This small lever turns a drone's control flap. Two per aircraft make 240 a year.

The datum is the flap's hinge axis. A pushrod runs fore and aft below it, and its clevis must pivot 22 mm straight under the axis. The clevis comes from ahead. It has a 1.57 mm pin and two leaves 1.8 mm apart, and its solid barrel begins 12 mm from the pin.

The flap is a thin-walled nylon print. It can take the lever from below, between 7 and 22 mm behind the axis and up to 3 mm under it. Its lower surface there is roughly 13 to 14.5 mm under the axis.

The flap swings 20° each way. The servo pushes or pulls with up to 48 N when the flap is level, and up to 53 N at either end of the swing, where the servo's arm stands aslant. Slack at the pin shows up as flutter, so keep it small.

The load lies in one plane, so a flat plate does the job. I cut it by laser from 1.5 mm 5052 aluminium, which leaves 0.3 mm of play between the clevis leaves.

The pin's hole is drilled rather than cut, to 1.6 mm, for only 0.03 mm of slack. Bearing pressure is at most 53 N ÷ (1.57 × 1.5) = 23 MPa, which the aluminium carries easily.

The foot is 15 mm long and fills the whole depth that the flap offers, so the glue in the flap's slot has a long lever against the pushrod's moment. From there the plate slants forward to put the hole exactly under the hinge axis, which gives equal travel both ways.

The neck is 7 mm deep at its narrowest and sees a little over 20 MPa with the flap level. With the flap's rear edge 20° up, the pushrod's line passes 7.1 mm from the neck's middle instead of 4.4 mm, the force is 53 N, and the stress rises to about 35 MPa, which the aluminium still carries easily. Ahead of the hole the plate ends after about 3 mm, well clear of the clevis barrel through the full swing.

The model, in FreeCAD:

```python
"""Horn. x along the hinge, which is the origin."""

import FreeCAD as App
import Part
from FreeCAD import Vector

HORN_R = 22
HORN_T = 1.5
HORN_FOOT = (7, 22, -3)
LINK_HOLE = 1.6

front, back, top = HORN_FOOT
x = -HORN_T / 2
outline = Part.makePolygon([
    Vector(x, 2, -HORN_R - 3),
    Vector(x, back, -14.5),
    Vector(x, back, top),
    Vector(x, front, top),
    Vector(x, front, -14.5),
    Vector(x, -2, -HORN_R + 3),
])
tip = Part.Arc(
    Vector(x, -2, -HORN_R + 3),
    Vector(x, -3, -HORN_R - 2),
    Vector(x, 2, -HORN_R - 3),
).toShape()
horn = Part.Face(Part.Wire(outline.Edges + [tip])).extrude(Vector(HORN_T, 0, 0))
horn = horn.cut(Part.makeCylinder(LINK_HOLE / 2, HORN_T, Vector(x, 0, -HORN_R), Vector(1, 0, 0)))

result = horn
Part.show(result)
```
